Between a robot's plastic body and the cap round its camera stand there is an oval gap that must keep rain out, on 100 robots a year. The body's top is flat and measures 234 x 300 mm to its corner, which is rounded at a radius of 11.5 mm, so that the flat itself ends 7 to 8 mm further in at the sides and the front. Beyond, the body falls away at the front by 1 mm for every 0.4 mm outward. The cap's lower edge is an oval of 224 x 290 mm outside, 3 mm thick, held by metal parts 8 mm above that top. The moulded body may sit a little high or low. A round stand of 104 mm passes through the middle. The seal is glued to the body's top, before the cap and the camera's pedestal go on over it. The joint sees sun, frost and spray, and a worn seal has to be replaced in the depot; a pull tab at the front is wanted.

The cap's height is fixed by metal and the body's isn't, so the seal has to take up the difference. Solid rubber would push the thin cap up. I mould the ring in closed-cell sponge rubber of EPDM, which neither soaks up water nor cracks in the sun, and in one piece, so there is no joint to leak. It closes round the stand, so the depot has to lift off the pedestal and the cap before it can change the seal; the tab then starts the old one off the body.

Its band is 11 mm wide, 228 x 294 mm outside, and 8 mm high, which fills the gap. On its inner part stands a bead 3.5 mm higher. The cap's edge overlaps the bead by about 2 mm and presses it flat, from 11.5 to 8 mm. That is a squeeze of 30%, with some left if the body sits low. The rest of the bead stands up inside the cap's wall, behind the line of contact. At the sides and the front the band's outer 4 to 5 mm hang over the body's rounded edge, up to 1 mm clear of it; under the pressed part of the bead the body has dropped by less than 0.2 mm. As only 2 mm of the bead lie under the cap's edge, the ring has to be glued down centred on the stand within 1 mm.

The pull tab is 34 mm wide at its root, about 3.5 mm thick, and hangs about 22 mm down the front slope. A thickened root joins it to the ring.

The part in CadQuery (millimetres):

```python
"""Plinth seal. The sponge rubber ring between shell and cap, with its pull tab in front."""

import cadquery as cq

PLINTH_W = 226
PLINTH_L = 292
CONE_FLARE = (0.55, 0.4)  # outward for each mm down: sides, front and rear
BAND_H = 8
BEAD_H = 3.5  # of the band, which the cap presses flat


def oval(width, length, z=0):
    """An ellipse along y, at height z."""
    return (
        cq.Workplane("XY", origin=(0, 0, z))
        .moveTo(width / 2, 0)
        .ellipseArc(width / 2, length / 2, 0, 180)
        .ellipseArc(width / 2, length / 2, 180, 360)
        .close()
    )


def seal_core(proud=0):
    """The shell's cone, on which the seal and its tab lie."""
    sections = []
    for drop in (30, 0):
        width, length = (
            size + 8.4 + 2 * proud + 2 * drop * flare
            for size, flare in zip((PLINTH_W, PLINTH_L), CONE_FLARE)
        )
        sections.append(oval(width, length, -drop).val())
    return cq.Workplane(obj=cq.Solid.makeLoft(sections, True))


tab_outline = (
    cq.Workplane("XZ")
    .polyline([(-17, 0), (0, -27), (17, 0)])
    .close()
    .extrude(PLINTH_L)
    .edges("|Y")
    .edges("<Z")
    .fillet(6)
)
tab = seal_core(3.8).cut(seal_core()).intersect(tab_outline)

seal = (
    oval(PLINTH_W + 2, PLINTH_L + 2)
    .extrude(BAND_H + BEAD_H)
    .cut(oval(PLINTH_W - 20, PLINTH_L - 20).extrude(BAND_H + BEAD_H))
)
rebate = (
    oval(PLINTH_W + 10, PLINTH_L + 10, BAND_H)
    .extrude(BEAD_H)
    .cut(oval(PLINTH_W - 3.5, PLINTH_L - 3.5, BAND_H).extrude(BEAD_H))
)
seal = seal.cut(rebate)

front = -PLINTH_L / 2
tab_root = (
    cq.Workplane("YZ")
    .polyline(
        [
            (front + 4, 0),
            (front - 7, 0),
            (front - 5.5, 3),
            (front + 1, BAND_H - 1),
            (front + 4, BAND_H - 1),
        ]
    )
    .close()
    .extrude(17.5, both=True)
)
seal = seal.union(tab_root).union(tab)

result = seal
```
